Inside a robot's head, servos on a deck pull thin cords that move eyes, lids and skin. Each cord runs in a flexible liner, and this piece is where the liners end and only the cords go on to the pulleys. Datum: middle of the deck's front edge, on its top face; y backward; mm.

- 19 cords, 0.5 thick, level at z 10.5, at x 0, ±3, ±12, ±15, ±18, ±27, ±30, ±33, ±42 and ±45.
- Liners: PTFE, 2 outside, 1 inside, arriving from the front. They aren't glued, and push back as hard as their cord pulls: 67 N at stall.
- Servo ears begin at y 10.9.
- Posts 5.5 wide stand at x ±52.
- The deck is 2 mm aluminium, open from below.
- Dry; ten a year.

Nineteen fine stepped holes in one short bar, ten times a year, suit sintering: the holes come with the print. Fine sintered holes can come out some 0.2 narrow, though, so the seats are cleared with a 2.1 mm drill ground flat, no deeper than 5.5, and the cords' holes with a 1 mm drill. PA12 is tough enough for the thrust.

The bar is 95 long, 8 deep and 13 high. It leaves over 1 mm to each post and 1.9 to the servo ears.

Each liner enters a 2.1 mm seat, 5.5 deep, and butts on a floor 2.5 thick. A 1 mm hole in that floor lets only the cord through. At stall, 67 N on the liner's ring of 2.4 mm² is 28 MPa; in normal use the pull is half of that or less. PTFE yields at 10 to 15 MPa, so a stalled servo squashes its liner for good, and normal use makes it creep. So the liners' designer is asked for close-wound steel wire in place of the PTFE, 2 outside and 1 inside with its ends ground flat, which fits the same seats. The ground end of such a coil touches the floor with about 1.85 mm², so a stall presses the PA12 with 36 MPa; sintered PA12 yields at about 45. The liner's end, and the cord's wear in it, are to be tested. The liner's own thrust keeps it seated, so it needs no glue and can be changed.

The closest seats are 3 mm apart, which leaves 0.9 mm of wall. Four pilot holes for thread-forming screws come up from below at x ±7.5 and ±37.5, in the 9 mm gaps between seats.

The model, in CadQuery:

```python
"""Lower comb. x and z are the brief's; y = 0 lies 11 behind the deck's front edge."""

import math
import cadquery as cq


def paired(*names):
    return [f"right {name}" for name in names] + [f"left {name}" for name in names[::-1]]


PILOT = {2.2: 1.7}  # for thread-forming screws in nylon
FACE_SERVO = (12, 23, 27, 6, 7, 28)
PULLEY_R, GROOVE_Z = 4.5, 3.5
FACE_PITCH = 15
FACE_ROWS = [(PULLEY_R, paired("eye pan", "lower lid", "upper lid")),
             (7.5, ["right cheek", "right smile", "eye tilt", "frown", "left smile", "left cheek"])]
LINER_SEAT, CORD_HOLE, COMB_FLOOR = 2.1, 1, 2.5  # a liner 1 x 2 butts on the floor of its seat, and only its cord goes on
SIDES = (1, -1)


def face_cords():
    """For each servo, the x of its cords in the comb."""
    for lane, names in FACE_ROWS:
        for k, name in enumerate(names):
            x = FACE_PITCH * (k - (len(names) - 1) / 2)
            side = math.copysign(1, x)
            for s in SIDES if "eye" in name or "lid" in name else [side]:
                yield x + s * lane


back, depth, long, screws = -2, 8, 47.5, (-37.5, -7.5, 7.5, 37.5)  # rear face, depth, half length, and screws
seat_z = FACE_SERVO[4] + GROOVE_Z
seats = [(x, seat_z) for x in face_cords()]

liner_seats = (
    cq.Workplane("XZ", origin=(0, back - COMB_FLOOR, 0))
    .pushPoints(seats)
    .circle(LINER_SEAT / 2)
    .extrude(depth)
)
cord_holes = (
    cq.Workplane("XZ", origin=(0, back, 0))
    .pushPoints(seats)
    .circle(CORD_HOLE / 2)
    .extrude(depth)
)
screw_holes = (
    cq.Workplane("XY")
    .pushPoints([(x, back - depth / 2) for x in screws])
    .circle(PILOT[2.2] / 2)
    .extrude(8)
)

comb = (
    cq.Workplane("XY", origin=(0, back - depth / 2, 0))
    .rect(2 * long, depth)
    .extrude(seat_z + 2.5)
    .edges("|Z")
    .fillet(1)
    .cut(liner_seats)
    .cut(cord_holes)
    .cut(screw_holes)
)

result = comb
```
